Under the lid of a blotting unit, a block carries the upper electrode down into the tray. Please design it; we make 300 a year.

The tray is 219 mm square inside, and the lid can shift 2.5 mm each way. The tray's walls rise 10 mm above the lower electrode. The upper electrode is a plate 210 × 210 × 2 mm. On a 3 mm stack the lid must stay clear of the walls; with no stack it lands on them and the plates must not touch.

From the centre of the face towards the plate, seen from that face: M3 screws come through the plate at (±92.5, ±92.5), reach 6.9 mm past its back and must hold it. A terminal screw of the same reach is at (68.5, −92.5). A metal bar 3 mm thick and 10 mm wide, with round ends, joins it to a post 7.9 mm across at (79, −92.5), which goes up through the acrylic lid. Buffer must not get behind the plate.

Two gaps fix the thickness. To clear the walls on a 3 mm stack it must exceed 10 − 3 − 2 = 5 mm; to keep the bare plates apart it must stay under 8 mm. I face 8 mm acrylic sheet down to 7 mm. That leaves 2 mm and 1 mm, and just houses the screws. Acrylic insulates and grows with the lid it is cemented to.

The outline matches the plate, 210 mm square, and clears the tray with the lid pushed aside.

A recess 206 mm square and 1 mm deep holds silicone behind the plate and leaves a 2 mm rim to carry its edge. The bar lies in a slot 12 mm wide and 3.5 mm deep, with silicone round it. The post's hole is 9.5 mm, 0.8 mm larger a side, and the terminal screw's is 4 mm. The corner holes are tapped M3 right through, and each screw grips 5.9 mm.

The model, in build123d:

```python
"""Anode block, upside down: the lid's face is at z = 0, the face towards the plate is up, at z = BLOCK_T."""

from build123d import *

BLOCK_T = 7  # faced from 8 mm sheet
PLATE, PLATE_R, SCREW_AT, TERMINAL_X = 210, 1, 92.5, 68.5
M3 = 3
SCREW_HOLE = 4
BED, BED_T, BED_R = 206, 1, 5  # each plate lies on the rim of a recess that is full of silicone
ANODE_PLUG_X = 79
POST_PASS = 9.5
SLOT_W = 12
SLOT_DEPTH = 3.5
FIXINGS = [(x, y) for x in (-SCREW_AT, SCREW_AT) for y in (-SCREW_AT, SCREW_AT)]
ANODE_SCREW, ANODE_PLUG = (-TERMINAL_X, -SCREW_AT), (-ANODE_PLUG_X, -SCREW_AT)
SEAT_SCREW, SEAT_PLUG = [(-x, y) for x, y in (ANODE_SCREW, ANODE_PLUG)]  # the same, with the lid turned over
DOWN = (Align.CENTER, Align.CENTER, Align.MAX)


def recess():
    """The room of an electrode's bed, below z = 0"""
    with BuildPart() as room:
        with BuildSketch():
            RectangleRounded(BED, BED, BED_R)
        extrude(amount=-BED_T)
    return room.part


def anode_room():
    """The recess, with a slot for the link and holes for the post and the terminal screw"""
    with BuildPart() as room:
        add(recess())
        with BuildSketch():
            SlotCenterPoint((Vector(SEAT_SCREW) + Vector(SEAT_PLUG)) / 2, SEAT_PLUG, SLOT_W)
        extrude(amount=-SLOT_DEPTH)
        for place, diameter in ((SEAT_PLUG, POST_PASS), (SEAT_SCREW, SCREW_HOLE)):
            with Locations(place):
                Cylinder(diameter / 2, BLOCK_T, align=DOWN)
    return room.part


with BuildPart() as block:
    with BuildSketch():
        RectangleRounded(PLATE, PLATE, PLATE_R)
    extrude(amount=BLOCK_T)
    add(Pos(Z=BLOCK_T) * anode_room(), mode=Mode.SUBTRACT)
    with Locations(FIXINGS):
        Hole(M3 / 2)

result = block.part
```
